On each side of a cargo drone a battery pack rides outside the frame. It has to come off by hand for charging, and must stay put in flight.

Needs:
- Pack: 140 × 78 × 32 mm, 0.79 kg, lying flat with its long side along the aircraft. The leads at its ends leave 24 mm above its underside.
- 2 mm foam goes under, behind and at the ends of the pack.
- Two hook-and-loop straps, 10 mm wide, go round pack and shelf. They mustn't slip sideways.
- Frame: two upright steel lugs with plain 5.5 mm holes for M5 bolts and nuts, 160 mm apart, level with each other; their outer faces lie in one plane.
- A tube runs 15 mm above the holes' centres; stay below it.
- Landing load: three times the pack's weight.
- Salt spray. 60 a year.

The pack hangs outside its two bolts, so the part is a bracket with a floor. I cut it from 2 mm 5052-H32, bend it and anodise it.

The floor is 136 mm wide and 85 mm deep, and the back stands 43 mm up. Near its top the back widens to 176 mm to reach the lugs. The bolt holes are 32 mm above the floor, so the top edge stays 4 mm below the tube.

A lip at each end stops the pack from sliding along the aircraft. The lips are 144 mm apart inside, for pack and foam. They are 14 mm high, well under the leads. Notches 12 mm wide and 3 mm deep in the front and top edges keep the straps in place.

Windows in floor and back save weight. Beside the back's window 46 mm of width is left. There 23 N × 43 mm over 31 mm³ gives 32 MPa.

CAD program (FreeCAD, mm):

```python
"""Battery shelf."""

import FreeCAD as App
import Part
from FreeCAD import Vector

NEAR = Vector(0, -1, 0)
CLEAR = {3: 3.4, 4: 4.5, 5: 5.5, 6: 6.6}  # clearance holes, ISO 273 medium
TIE_D = 10
UPPER_TIE_Z = 405
LUG_HOLE = 15
LUG_BOLT_Z = UPPER_TIE_Z - TIE_D / 2 - LUG_HOLE
PACK_Z = 353
PACK_SIZE = (140, 78, 32)
SHELF_L = 176
SHELF_T = 2
SHELF_H = 40
SHELF_BOLT = 80
PACK_STRAP_X, PACK_STRAP_W, PACK_PAD = 56, 10, 2
SHELF_LIP, SHELF_LIP_Y, STRAP_NOTCH = 14, (-12, -76), 3  # a lip at each end of the pack, and notches for its straps
PACK_BACK = SHELF_T + PACK_PAD


def block(x, y, z):
    """A box between three pairs of limits."""
    return Part.makeBox(abs(x[1] - x[0]), abs(y[1] - y[0]), abs(z[1] - z[0]), Vector(min(x), min(y), min(z)))


def panel(x, y, z, radius):
    """A plate of the shelf's thickness with rounded corners."""
    plate = block(x, y, z)
    return plate.makeFillet(radius, [e for e in plate.Edges if abs(e.Length - SHELF_T) < 1e-6])


def rounded(shape, radius, middles):
    """The shape with the edges that have these midpoints rounded."""
    edges = [e for e in shape.Edges if any(e.CenterOfMass.distanceToPoint(m) < 1e-6 for m in middles)]
    return shape.makeFillet(radius, edges)


def make_battery_shelf():
    """Origin on the floor's top, midway between the bolts, in the outer face of the shelf's back; the pack lies toward -Y."""
    front, end, flat = -PACK_SIZE[1] - PACK_BACK, PACK_SIZE[0] / 2 + PACK_PAD + SHELF_T, PACK_SIZE[0] / 2 - SHELF_T
    top = SHELF_H + STRAP_NOTCH

    # floor and back, bent from one sheet
    outer = block((-flat, flat), (front - STRAP_NOTCH, 0), (-SHELF_T, top))
    inner = block((-flat, flat), (front - STRAP_NOTCH, -SHELF_T), (0, top))
    outer = rounded(outer, 2 * SHELF_T, [Vector(0, 0, -SHELF_T)])
    inner = rounded(inner, SHELF_T, [Vector(0, -SHELF_T, 0)])
    floor = outer.cut(inner)

    back = panel((-SHELF_L / 2, SHELF_L / 2), (-SHELF_T, 0), (top - 24, top), 4)

    # floor and end lips
    inside = end - SHELF_T
    middle = sum(SHELF_LIP_Y) / 2
    outer = block((-end, end), SHELF_LIP_Y, (-SHELF_T, SHELF_LIP))
    inner = block((-inside, inside), SHELF_LIP_Y, (0, SHELF_LIP))
    outer = rounded(outer, 2 * SHELF_T, [Vector(x, middle, -SHELF_T) for x in (-end, end)])
    inner = rounded(inner, SHELF_T, [Vector(x, middle, 0) for x in (-inside, inside)])
    lips = outer.cut(inner)

    shelf = floor.multiFuse([back, lips]).removeSplitter()

    cuts = []
    for x in (-PACK_STRAP_X, PACK_STRAP_X):
        across = (x - PACK_STRAP_W / 2 - 1, x + PACK_STRAP_W / 2 + 1)
        cuts.append(block(across, (front - STRAP_NOTCH, front), (-SHELF_T, 0)))
        cuts.append(block(across, (-SHELF_T, 0), (SHELF_H, top)))
    cuts.append(panel((-45, 45), (-43 - 26, -43 + 26), (-SHELF_T, 0), 6))
    cuts.append(panel((-45, 45), (-SHELF_T, 0), (SHELF_H / 2 - 10, SHELF_H / 2 + 10), 6))
    for x in (-SHELF_BOLT, SHELF_BOLT):
        cuts.append(Part.makeCylinder(CLEAR[5] / 2, SHELF_T, Vector(x, 0, LUG_BOLT_Z - PACK_Z), NEAR))
    return shelf.cut(cuts).removeSplitter()


result = make_battery_shelf()
Part.show(result)
```
